Behind the brush roller of a robot vacuum cleaner, crumbs and air escape under the guard. Design a lip that stops them there and leads crumbs back to the roller.

Take y rearward from the roller's axis and z up from the floor. The guard's rear bar has a flat underside at z 3.5, from y 13.2 to 20.8, along a mouth 158 mm wide. The roller's bristles sweep a radius of 18.5 mm about z 17.8. The roller unit floats, so this height holds on hard floors; on carpet the lip drags.

The robot drives at 0.3 m/s, mostly forward, and crosses door sills up to 12 mm high. The lip must not scratch parquet or hold the robot back. The guard is of PC-ABS. We need 100,000 a year.

The section is the same along the whole mouth, so an extruded profile cut to 156 mm does it without a mould. I choose a soft TPE, which does not scratch, and bends over sills because the blade trails.

A flat foot, y 14 to 20 and 0.7 mm thick, is glued under the guard's bar and stays within its width. From it a blade slants back, its front face running from y 15.2 at the foot to y 16 at the edge. The edge stops 0.2 mm above a hard floor: close enough to hold crumbs and most of the air. The profile's height alone varies by some 0.2 mm, and guard, chassis and tyres add to that, so on some robots the edge will rub lightly and on others it will stand about half a millimetre clear.

The blade is 0.7 mm thick from root to edge and 2.6 mm high, so it bends easily. The lip comes nearest to the roller at the foot's front, 20 mm from the axis and 1.5 mm outside the bristles; the blade's edge lies 5.3 mm outside them.

A blade that slants forward would meet the crumbs like a dustpan's, but it fails at sills and on carpet. With its edge 3.5 mm ahead of its root and 1.8 mm below it, whatever pushes the edge back also turns it down, by up to 2.1 mm where only 0.2 mm is free: it digs in and holds the robot back. A push from the front lifts the trailing blade, and its face is still steep enough to stop crumbs; how well they get back to the roller from there must be tried.

A high sill lifts the roller unit until the guard slides on it, and then the foot is in the way too. So the foot is thin and its front is bevelled at 30 degrees: the sill lifts the unit over it, by 1.4 mm with the blade folded under the foot. When the robot backs up, a push turns the edge down by about a quarter of a millimetre before the blade flips forward; the floating unit gives way to that.

The model, in build123d:

```python
"""Floor lip."""

from build123d import *

DRAFT = 0.7
ROLLER_L = 156
GUARD_Z = 3.5
ORIGIN = [(0, 0)]


def poly(*corners):
    """Corners are (x, y) or (x, y, radius)."""
    points = [corner[:2] for corner in corners]
    twice_area = sum(a[0] * b[1] - a[1] * b[0] for a, b in zip(points, points[1:] + points[:1]))
    with BuildSketch() as sketch:
        Polygon(*(points if twice_area > 0 else points[::-1]), align=None)
        for x, y, *r in corners:
            if r:
                fillet(sketch.vertices().sort_by_distance((x, y, 0))[0], *r)
    return sketch.sketch


def prism(sketch, z0, z1, draft=DRAFT, on=Plane.XY):
    """The sketch at z0, drawn out to z1 and narrowing by the draft on its way."""
    face = sketch.faces()[0]
    face, way = face if face.normal_at().Z > 0 else -face, Vector(0, 0, abs(z1 - z0))
    solid = Solid.extrude_taper(face, way, draft) if draft else Solid.extrude(face, way)
    return (solid if z1 > z0 else solid.mirror(Plane.XY)).moved(on.location * Pos(0, 0, z0))


def pad(sketch, z0, z1, draft=DRAFT, mode=Mode.ADD, at=ORIGIN, on=Plane.XY):
    solid = prism(sketch, z0, z1, draft, on)
    with Locations(*at):
        add(solid, mode=mode)


# A thin foot, bevelled in front for sills, and a blade that trails
LIP_SECTION = [(14, GUARD_Z), (15.2, GUARD_Z - 0.7), (16, 0.2), (16.73, 0.2), (15.93, GUARD_Z - 0.7), (20, GUARD_Z - 0.7), (20, GUARD_Z)]

with BuildPart() as lip:
    pad(poly(*LIP_SECTION), -ROLLER_L / 2, ROLLER_L / 2, 0, on=Plane.YZ)

result = lip.part
```
